In a welded robot pedestal, each inner corner between an upright and a horizontal beam needs stiffening against sway. The upright's face and the beam's underside meet at 90°; the upright is 200 mm wide, the beam 160 mm, both have 8 mm walls, and the stiffener sits on their common centre line. Existing weld runs along the corner itself. From the corner, at least 600 mm is free down the upright and 840 mm along the beam, shared with the stiffener of the opposite corner. The robot's swing puts a reversing moment of 1,100 N m into each corner. The yearly need is 3,200.

A flat triangle is the cheapest way to tie two faces at right angles, so this is laser-cut from 12 mm S235 and fillet-welded on both sides.

I give it 230 mm along each face. If it carried the whole moment as a strut between the middles of its two edges, 86 mm from the corner, the force would be 1,100/0.086 = 13 kN. Across its 163 mm width that is 13,000/(163 × 12), about 7 MPa. The free slanted edge is 305 mm long, only 25 times the thickness, so it won't buckle at that stress.

The inner corner is cut off by 14 mm to pass over the weld that is already there. The two outer tips end in 14 mm square lands instead of points, which would burn away under the arc. Edges are broken 0.25 mm for paint.

The model, in FreeCAD:

```python
"""Gusset."""

import FreeCAD as App
import Part
from FreeCAD import Vector

SHEET_BREAK = 0.25
GUSSET = 230
GUSSET_THICK = 12


def plate(corners, thick, edge=0):
    """A flat piece; edge: the break on both sides of its outline."""
    points = [Vector(u, v, 0) for u, v in corners]
    outline = Part.makePolygon([*points, points[0]])
    piece = Part.Face(outline).extrude(Vector(0, 0, thick))
    if edge:
        rims = [e for e in piece.Edges if abs(e.CenterOfMass.z - thick / 2) > thick / 4]
        piece = piece.makeChamfer(edge, rims)
    return piece


def gusset_blank(size):
    return ([(14, 0), (size, 0), (size, 14), (14, size), (0, size), (0, 14)], GUSSET_THICK)


result = plate(*gusset_blank(GUSSET), edge=SHEET_BREAK)
Part.show(result)
```
